Close the gap between a hot metal cup and the plastic deck above it, so that liquid spilled on the deck drains into the cup and never down its outside, where the mains parts are.

Take the cup's rim as z 0. Its opening is 98.9×79.9 mm with 2.4 mm corners; the rim is 3 mm wide. Insulation round the cup starts at z −4. The deck's underside lies at z 6, give or take about half a millimetre, and its opening is 97.4×78.4. A rib under the deck comes down to z 0 and has to be centred on the cup by this part. Inside, at z 0, it is about 97.1 from front to back and narrows from 116.5 wide at the back to 115.9 at the front; it leans 21° forward as it rises.

The rim runs at 105 °C, and at 120 °C in a fault. Water and 70% ethanol will wet it. The deck is lowered from above, blind. Quantity: 3,000 a year.

Silicone stands 120 °C, water and ethanol, and is soft enough to take up the deck's tolerance. A compression mould suits a thick ring at this volume.

The body hooks over the rim: 2 mm on top and a skirt 4 deep outside, down to the insulation. It needs no glue.

A thin lip does the sealing. It is 1.2 mm thick across and rises to z 7.2, so the deck bends it by 1.2 mm and it still touches if the deck sits half a millimetre high. It flares outwards by 3.8, which puts its edge well outside the deck's opening. Liquid that creeps along the deck's underside meets the inner slope and runs into the cup.

The body extends 8.5 beyond the cup's opening, to 115.9×96.9, and so centres the deck's rib. The sides are 0.3 clear at the back and almost touch at the front; the rib's back wall clears by about 0.1 and its front wall just touches. Only the 0.5 mm of upright flank between z 0 and the chamfer meets the rib, and the silicone gives there. A 1.5 chamfer on its top edge guides the rib on during blind assembly.

CAD program (CadQuery, mm):

```python
"""Collar. Caps the bay's rim at z = 0; its lip drains into the bay. Drawn at its free height: the deck bends the lip down."""

import math
import cadquery as cq


def tan(degrees):
    return math.tan(math.radians(degrees))


FOOT_H, DECK_Z = 12, 85
WALL = 3
BLOCK_W = 95
BLOCK_L = 76
BAY_W, BAY_L, BAY_R = BLOCK_W + 1, BLOCK_L + 1, 1  # block bay; its corners pass a square-edged block too
BASE_T = 2
SHIELD_T = 1
STANDOFF_H = 10
PLATE_T = 10
BASE_Z = FOOT_H + BASE_T
PLATE_Z = BASE_Z + SHIELD_T + STANDOFF_H
BAY_Z = PLATE_Z + PLATE_T
BAY_H = 41
BAY_WALL = 3
BAY_DRAFT = 2
RIM_Z, FLARE = BAY_Z + BAY_H, BAY_H * tan(BAY_DRAFT)
MOUTH_W, MOUTH_L, MOUTH_R = BAY_W + 2 * FLARE, BAY_L + 2 * FLARE, BAY_R + FLARE
COLLAR_W, COLLAR_T, COLLAR_SKIRT, LIP_W, LIP_FLARE, LIP_SQUEEZE = 8.5, 2, 4, 1.2, 3.8, 1.2


def round_bay(out):
    """The outline of the bay's mouth, grown by out."""
    return cq.Sketch().rect(MOUTH_W + 2 * out, MOUTH_L + 2 * out).vertices().fillet(MOUTH_R + out)


high = DECK_Z - WALL - RIM_Z + LIP_SQUEEZE


def flared(root):
    """The lip's flare, solid, from the collar's top up to its free height."""
    return (
        cq.Workplane("XY")
        .workplane(offset=COLLAR_T)
        .placeSketch(
            round_bay(root),
            round_bay(root + LIP_FLARE).moved(cq.Location(cq.Vector(0, 0, high - COLLAR_T))),
        )
        .loft()
    )


collar = (
    cq.Workplane("XY")
    .workplane(offset=-COLLAR_SKIRT)
    .placeSketch(round_bay(COLLAR_W))
    .extrude(COLLAR_SKIRT + COLLAR_T)
    .faces(">Z")
    .edges()
    .chamfer(1.5)
)
for out, amount in ((BAY_WALL, -COLLAR_SKIRT), (0, COLLAR_T)):
    collar = collar.cut(cq.Workplane("XY").placeSketch(round_bay(out)).extrude(amount))

result = collar.union(flared(LIP_W)).cut(flared(0))
```
